- Sliding pinion in a grinder's hand feed. It gives the fine feed and carries a larger gear for the coarse one.
- It slides 22 mm on a 19.96 mm shaft. A 4 mm cross pin, 32 mm long, shifts it and also brings the torque from the shaft's slot.
- Distances run from that pin along the shaft.
- Fine feed: it drives an 80-tooth gear of module 2 on a shaft 100 mm away, at a ratio of 1:4. That gear lies 5 to 15 mm on the bed's side. Another gear passes at 19 mm.
- Coarse feed: a 50-tooth gear, 12 mm wide, with a 30 mm bore and a 4 mm keyway, has to sit 5 to 17 mm on the operator's side.
- Torque at most 12 N m, from 100 N on a crank of 119 mm.
- Oily, turned by hand; 200 a year.

A ratio of 1:4 at 100 mm centres with module 2 gives 20 teeth. They are 10 mm wide, like the gear that they meet, and end 4 mm short of the gear that passes. At 12 N m the tooth force is 12 / 0.02 = 600 N, and the root stress 600 / (10 x 2 x 0.32) = 94 N/mm², which C45 carries unhardened.

The large gear is a separate piece. Cut from one blank, the two would stand 10 mm apart, too little for a hob to run out. The neck between them is 34 mm in diameter, just under the 35 mm root, so the hob passes over it.

The cross pin goes through this neck and ends 1 mm below its surface at each side.

The gear's seat is ground to 30.03 mm for a light press, against a 2 mm shoulder. Its keyseat is 2.5 mm deep and leaves 2.5 mm over the 20 mm bore.

The model, in FreeCAD:

```python
"""Change pinion."""

from math import acos, cos, degrees, pi, radians, sin, tan
import FreeCAD as App
import Part
from FreeCAD import Vector

LIGHT_PRESS = 0.03
PIN_FIT = 0.02
SHAFT_D = 20
BACKLASH = 0.16
KEY_RISE = {3.175: 1.4, 4: 1.5, 6: 2.5, 8: 3, 10: 3}  # DIN 6885: how far a key stands above its shaft
FEED_MODULE = 2
COARSE_TEETH = (50, 50)
FINE_TEETH = (20, 80)
SHIFT_PIN = 71
GEARS = {  # module, teeth, and where they lie ahead of the bed's face
    "Change pinion": (FEED_MODULE, FINE_TEETH[0], (56, 66)),
    "Change gear": (FEED_MODULE, COARSE_TEETH[0], (76, 88)),
}
GEAR_SEATS, GEAR_KEY = {"Change gear": 30}, (4, 10)
BACK = Vector(0, 1, 0)


def polar(r, angle):
    return Vector(r * cos(radians(angle)), r * sin(radians(angle)), 0)


def spaced(first, last, count):
    return [first + (last - first) * k / (count - 1) for k in range(count)]


def gear_teeth(module, teeth, span):
    """An involute spur gear, 20 degrees, with a tooth on +x."""
    pitch = module * teeth / 2
    base, tip, root = pitch * cos(radians(20)), pitch + module, pitch - 1.25 * module
    involute = lambda r: tan(acos(base / r)) - acos(base / r)
    half = lambda r: degrees((pi * module - BACKLASH) / (4 * pitch) + involute(pitch) - involute(max(r, base)))
    flank = spaced(max(base, root), tip, 3)
    edges = []
    for k in range(teeth):
        turn = 360 * k / teeth
        rising = [polar(r, turn - half(r)) for r in flank]
        falling = [polar(r, turn + half(r)) for r in reversed(flank)]
        if root < base:
            edges.append(Part.makeLine(polar(root, turn - half(root)), rising[0]))
        edges.append(Part.Arc(*rising).toShape())
        edges.append(Part.Arc(rising[-1], polar(tip, turn), falling[0]).toShape())
        edges.append(Part.Arc(*falling).toShape())
        if root < base:
            edges.append(Part.makeLine(falling[-1], polar(root, turn + half(root))))
        edges.append(Part.Arc(*[polar(root, a) for a in spaced(turn + half(root), turn + 360 / teeth - half(root), 3)]).toShape())
    low, high = span
    face = Part.Face(Part.Wire(edges))
    return face.extrude(Vector(0, 0, high - low)).translated(Vector(0, 0, low))


def make_gear_key(at):
    """A round-ended key along z, rising from `at` along +y, away from the shaft's axis."""
    width, length = GEAR_KEY
    r, z = width / 2, (length - width) / 2
    a, b, c, d = [at + Vector(*p) for p in ((-r, 0, z), (r, 0, z), (r, 0, -z), (-r, 0, -z))]
    outline = Part.Wire([
        Part.Arc(a, at + Vector(0, 0, z + r), b).toShape(),
        Part.makeLine(b, c),
        Part.Arc(c, at + Vector(0, 0, -z - r), d).toShape(),
        Part.makeLine(d, a),
    ])
    return Part.Face(outline).extrude(BACK * width)


def keyed_pinion(name, gear, neck, bore, edge=0.5):
    """Its gear is pressed and keyed onto it."""
    (start, end), seat = GEARS[name][2], GEARS[gear][2]
    seat_r = (GEAR_SEATS[gear] + LIGHT_PRESS) / 2
    pinion = gear_teeth(*GEARS[name]).multiFuse([
        Part.makeCylinder(neck / 2, seat[0] - end + 1, Vector(0, 0, end - 1)),
        Part.makeCylinder(seat_r, seat[1] - edge - seat[0], Vector(0, 0, seat[0])),
        Part.makeCone(seat_r, seat_r - edge, edge, Vector(0, 0, seat[1] - edge)),
    ]).removeSplitter()
    pinion = pinion.cut(Part.makeCylinder(bore / 2, seat[1] - start, Vector(0, 0, start)))
    key_at = Vector(0, GEAR_SEATS[gear] / 2 + KEY_RISE[4] - GEAR_KEY[0], sum(seat) / 2)
    return pinion.cut(make_gear_key(key_at))


pinion = keyed_pinion("Change pinion", "Change gear", 34, SHAFT_D)
cross_hole = Part.makeCylinder((4 - PIN_FIT) / 2, 60, Vector(-30, 0, SHIFT_PIN), Vector(1, 0, 0))

result = pinion.cut(cross_hole)
Part.show(result)
```
